The thigh strut of our leg exoskeleton needs a cover on the side that lies against the left thigh. Datum: the strut's lower tip, x toward the leg from the middle of the sliding bar, y forward, z up.

An aluminium carrier, 40 mm wide, ends at z 211, with its back at x 6.3. A 22 x 6 mm bar slides out of its lower end. A lock bush at z 40 has a flange 12.5 mm across and 1.8 thick on that back, and users want to see whether the 5.45 mm pin inside it is home.

A belt loop, 3 mm thick, is screwed to the carrier at y 14.6, z 199, by two M4 button-head screws with heads 2.2 mm high. It leaves forward, tipped up 14 degrees, and its lug widens from 26 to 44 mm.

The outer cover meets this one at x -2.8 and takes four M3 screws, at y ±14.6, z 52 and 175. Keep it below x 12, smooth against trousers. 200 a year.

What lies against the thigh has to be flat and free of edges. The cover's back is at x 10, which leaves 1.6 mm of wall over the lock bush's flange. Toward the lower tip it thins to x 6.8, and the outer edges are rounded by 3.5 mm.

It is sintered in PA12, standing in the powder. The pocket for the flange and the tilted opening for the loop cost nothing extra that way.

The cover is 44 mm wide, with 1.7 mm of wall beside the carrier, and closes over its upper end at z 214. A 6.5 mm hole over the lock bush shows the pin's tip.

The loop's lug passes through an opening with 1 mm of room all round, so the belt pulls on metal and never on the nylon. The rims of this opening and of the pin's hole lie on the side that meets the thigh, where sharp ones would press into it, so they are rounded by 0.5 mm in the flat back. The opening runs out over the cover's front and top edges. There its rim drops away from the thigh and the rounding fades out, so a file breaks the edge after sintering. The four screws are countersunk, so their heads can't press into the leg. The loop's two could: button heads reach x 11.5, 1.5 mm proud of the cover. So the loop's designer is asked to countersink its two holes on the thigh's side, 9 mm across at 90 degrees, for M4 x 10 screws to ISO 10642. Their heads are 2.5 mm deep, sink into the loop's 3 mm and end with its face at x 9.3, 0.7 mm below the cover's back. The cover's opening leaves both heads free.

The model, in build123d:

```python
"""Left thigh inner cover. It is drawn for the right leg, x toward the leg, and mirrored at the end: in the result the leg lies toward -x."""

from functools import cache
from build123d import *

CLEARANCE = {3: 3.4, 4: 4.5, 5: 5.5}  # ISO 273, medium
SUNK_HEAD = 2.24  # ISO 10642: head diameter over thread
ROOM, SLIDING = 0.3, 0.5  # from a cover to what is fixed inside it, and to what moves
BAR_W = 22
STRUT_R = 22  # half the width of a covered strut
FRAME_W = 40
FRAME_START = 8
MOUTH_X, FLOOR_X, BACK_X = -3.8, 3.5, 6.3
SEAT_T = 4
COVER_T = 2
SEAT_X = MOUTH_X - SEAT_T
BULGE_X = 10
COVER_EDGE_R = 3.5
RIM_R = 0.5  # of the openings in the back, which meets the thigh
TIP_X, TIP_TAPER = 6.5, 19  # the leg's side of a strut tapers toward its tip
RAIL_Y = 14.6
LOCK_Z = 40
LOCK_SEAT = 5.5
LOCK_BUSH_FLANGE = (12.5, 1.8)
THIGH_RAIL = dict(face=SEAT_X, spare=0, top=211, channel=187, shell=(24, 84, 124, 163), cover=(52, 175), loop=199, tilt=14)
THIGH_COVER_L = THIGH_RAIL["top"] + 3
SEAT_UPPER_SIDE = [(-20, 192), (-28, 174), (-47, 167), (-67, 170), (-82, 182), (-94, 201), (-108, 222), (-130, 238), (-161, 248), (-200, 254)]
LOOP_SLOT = 12
LOOP_BAR = 7
LOOP_REACH = 32.5
LOOP_HEEL = 7
LOOP_LUG = 26
LOOP_ROOT = 44


def outline(corners):
    """A polygon through corners (u, v) or (u, v, radius)."""
    with BuildSketch() as sketch:
        Polygon(*[corner[:2] for corner in corners], align=None)
        for u, v, *radius in corners:
            if radius:
                fillet(sketch.vertices().sort_by_distance((u, v))[0], radius[0])
    return sketch.sketch


def oblong(u0, u1, v0, v1, *radius):
    return outline([(u0, v0, *radius), (u1, v0, *radius), (u1, v1, *radius), (u0, v1, *radius)])


def discs(d, *centres):
    with BuildSketch() as sketch:
        with Locations(*(centres or [(0, 0)])):
            Circle(d / 2)
    return sketch.sketch


def across(sketch, x0, x1, mode=Mode.ADD):
    """Extrudes a side view (y, z) from x0 to x1."""
    return extrude(Plane.YZ.offset(x0) * sketch, amount=x1 - x0, dir=(1, 0, 0), mode=mode)


def along(sketch, y0, y1, mode=Mode.ADD):
    """Extrudes an end view (x, z) from y0 to y1."""
    return extrude(Plane.XZ.offset(-y0) * sketch, amount=y1 - y0, dir=(0, 1, 0), mode=mode)


def spots(x, points, way=1):
    """Places at (y, z) on the face at x, which looks along +x or -x."""
    return [Pos(x, *point) * Rot(0, 90 * way, 0) for point in points]


def rails(heights, tip=0):
    return [(way * RAIL_Y, tip + z) for z in heights for way in (-1, 1)]


def countersink(places, size, depth):
    with Locations(*places):
        CounterSinkHole(CLEARANCE[size] / 2, SUNK_HEAD * size / 2, depth, 90)


def skin(side_view, end_view, edge_radius):
    """The outer body of a pair of covers, from its two views, with rounded edges."""
    with BuildPart() as body:
        across(side_view, -40, 40)
        along(end_view, -60, 60, Mode.INTERSECT)
        flanks = [face for face in body.faces() if abs(face.normal_at().X) < 1e-4]
        fillet(ShapeList({edge for face in flanks for edge in face.edges()}).filter_by(Axis.X, reverse=True), edge_radius)
    return body.part


def tongue_outline(top, room=0):
    """Side view of the carrier, with so much room round it."""
    half = FRAME_W / 2 + room
    with BuildSketch() as sketch:
        add(discs(2 * half, (0, STRUT_R)))
        add(oblong(-half, half, STRUT_R, top + room))
        add(oblong(-half, half, 0, FRAME_START - room), mode=Mode.SUBTRACT)
    return sketch.sketch


def rounded_opening(sketch):
    """What an opening takes from the cover; x = 0 is the carrier's back. It flares into a brim just above the cover, and so leaves a round rim."""
    brim_x = BULGE_X - BACK_X + 0.01  # the brim itself stays clear of the cover
    with BuildPart() as cutter:
        across(sketch, -ROOM, brim_x + 1)
        across(oblong(-LOOP_HEEL - 4, LOOP_MIDDLE, -LOOP_ROOT / 2 - 4, LOOP_ROOT / 2 + 4), brim_x, brim_x + 1)
        fillet(cutter.edges().filter_by(Axis.X, reverse=True).sort_by_distance((brim_x, 0, 0))[0], RIM_R)
    return cutter.part


def dress_inner_cover(rail, tip, loop):
    """It shuts the lock bush in, the lock pin's tip shows below its screws, and the belt loop's lug reaches through to the carrier."""
    across(discs(LOCK_BUSH_FLANGE[0] + 2 * SLIDING, (0, tip + LOCK_Z)), 0, BACK_X + LOCK_BUSH_FLANGE[1] + ROOM, Mode.SUBTRACT)
    add(Pos(BACK_X, 0, tip + LOCK_Z) * rounded_opening(discs(LOCK_SEAT + 2 * SLIDING)), mode=Mode.SUBTRACT)
    countersink(spots(BULGE_X, rails(rail["cover"], tip)), 3, 6)
    add(loop * rounded_opening(loop_lug(2 * SLIDING)), mode=Mode.SUBTRACT)


def strut_tip(rail, tip):
    """The corners (x, z) of a strut's lower end."""
    return [(rail["face"] - COVER_T, tip - 2), (TIP_X, tip - 2), (BULGE_X, tip + TIP_TAPER, 30)]


def hollow_strut(rail, tip):
    across(Pos(0, tip) * tongue_outline(rail["top"], ROOM), rail["face"], BACK_X, Mode.SUBTRACT)
    across(oblong(-BAR_W / 2 - 0.6, BAR_W / 2 + 0.6, tip - 1, tip + STRUT_R), MOUTH_X, FLOOR_X, Mode.SUBTRACT)


@cache
def thigh_housing():
    with BuildSketch() as side_view:
        add(discs(2 * STRUT_R, (0, STRUT_R)))
        add(outline([(-STRUT_R, STRUT_R), (STRUT_R, STRUT_R), (STRUT_R, THIGH_COVER_L, 4), (-STRUT_R, THIGH_COVER_L, 4)]))
    end_view = outline([*strut_tip(THIGH_RAIL, 0), (BULGE_X, THIGH_COVER_L + 5), (SEAT_X - COVER_T, THIGH_COVER_L + 5)])
    with BuildPart() as housing:
        add(skin(side_view.sketch, end_view, COVER_EDGE_R))
        hollow_strut(THIGH_RAIL, 0)
        across(oblong(-FRAME_W / 2 - ROOM, FRAME_W / 2 + ROOM, SEAT_UPPER_SIDE[0][1] + 1, THIGH_RAIL["top"] + ROOM), SEAT_X, MOUTH_X - ROOM)
    return housing.part


@cache
def make_right_thigh_inner_cover():
    with BuildPart() as cover:
        add(thigh_housing())
        split(bisect_by=Plane.YZ.offset(MOUTH_X + 1), keep=Keep.TOP)
        dress_inner_cover(THIGH_RAIL, 0, THIGH_LOOP)
    return cover.part


LOOP_MIDDLE = LOOP_REACH - (LOOP_BAR + LOOP_SLOT) / 2


def loop_lug(room=0):
    heel, narrow, wide = -LOOP_HEEL - room, LOOP_LUG / 2 + room, LOOP_ROOT / 2 + room
    return outline([(heel, -narrow, 5), (LOOP_MIDDLE, -wide), (LOOP_MIDDLE, wide), (heel, narrow, 5)])


THIGH_BELT = Pos(0, RAIL_Y, THIGH_RAIL["loop"]) * Rot(THIGH_RAIL["tilt"], 0, 0)
THIGH_LOOP = THIGH_BELT * Pos(BACK_X, 0)
piece = make_right_thigh_inner_cover()

result = mirror(piece, Plane.YZ)
```
